A filter-regulator, a dump valve and a small solenoid valve, together about 1 kg, must stand upright in the front bay of a robot cabinet, facing forward to where the fitter works. Taking the deck and the left end of the mounting face as datum, the units need pairs of M4 fixings at 29 mm across (96 and 240 up), 79 across (116 and 220 up) and 116 across (121 and 215 up). The deck has M6 threads at 24 and 110 across, 24 mm behind the mounting face, and a drain hole at 29 across, 28 mm in front of it, which must stay open. A lifting pedestal begins 65 mm behind the face. Hoses are pushed on and pulled off by hand, and condensate may drip. Yearly need: 300.

An L of folded sheet does this with one bend and no welding. The upright face is 134 mm wide and 258 mm high, which takes in all three units.

The 40 mm foot is turned backward. Forward, it would cover the drain hole and stand under the hoses; backward, it still ends 25 mm short of the pedestal. Two 6.6 mm holes in it meet the deck's M6 threads.

The sheet is 3 mm, so each M4 thread has about four turns and no nuts are needed behind. The weight is only about 10 N, so the hand force on the hoses matters more, and the bend at the foot takes it.

Galvanised DX51D stands the condensate without paint. The blank is laser-cut, bent, and tapped in a jig.

The part in CadQuery (millimetres):

```python
"""Air plate, drawn where it stands in the machine: the brief's datum, the left end of the mounting face on the deck, is at x = 56, y = -190, z = 132. The face looks toward -y."""

import cadquery as cq

DECK = dict(top=132)
AIR_PLATE = dict(y=-190, x=(56, 190), top=390, thick=3, foot=40, screws=[(80, -166), (166, -166)])  # in the front bay, away from the electrics
AIR_DEVICES = {
    "Air regulator": ("filter-regulator G1/4 10 bar with pressure switch and automatic drain", (85, 300), 50, 130, 55, 450),
    "Dump valve": ("3/2 safety exhaust valve 24 V 3 W, G1/4, normally exhausting, with soft start and spool sensor", (135, 300), 40, 90, 50, 380),
    "Pusher valve": ("5/2 solenoid valve 24 V 3 W, G1/8", (172, 300), 24, 80, 40, 130)}
CLEAR = {2.5: 2.9, 3: 3.4, 4: 4.5, 5: 5.5, 6: 6.6, 8: 9, 10: 11}


def ears(height):
    return [side * (height / 2 + 7) for side in (-1, 1)]


def device_taps(devices):
    return [(x, z + ear) for _, (x, z), _, height, *_ in devices.values() for ear in ears(height)]


a = AIR_PLATE
y, top, thick = a["y"], a["top"], a["thick"]
deck = DECK["top"]
foot_end = y + a["foot"]

# The section of a folded sheet, with an inside bend radius equal to its thickness
part = (
    cq.Workplane("YZ", origin=(a["x"][0], 0, 0))
    .moveTo(y, top)
    .lineTo(y, deck + 2 * thick)
    .tangentArcPoint((2 * thick, -2 * thick), relative=True)
    .lineTo(foot_end, deck)
    .lineTo(foot_end, deck + thick)
    .lineTo(y + 2 * thick, deck + thick)
    .tangentArcPoint((-thick, thick), relative=True)
    .lineTo(y + thick, top)
    .close()
    .extrude(a["x"][1] - a["x"][0])
)

# Clearance holes for the screws in the foot
screw_holes = (
    cq.Workplane("XY", origin=(0, 0, deck + thick))
    .pushPoints(a["screws"])
    .circle(CLEAR[6] / 2)
    .extrude(-thick)
)

# Tapped holes right through for the devices
taps = (
    cq.Workplane("XZ", origin=(0, y, 0))
    .pushPoints(device_taps(AIR_DEVICES))
    .circle(4 / 2)
    .extrude(-thick)
)

result = part.cut(screw_holes).cut(taps)
```
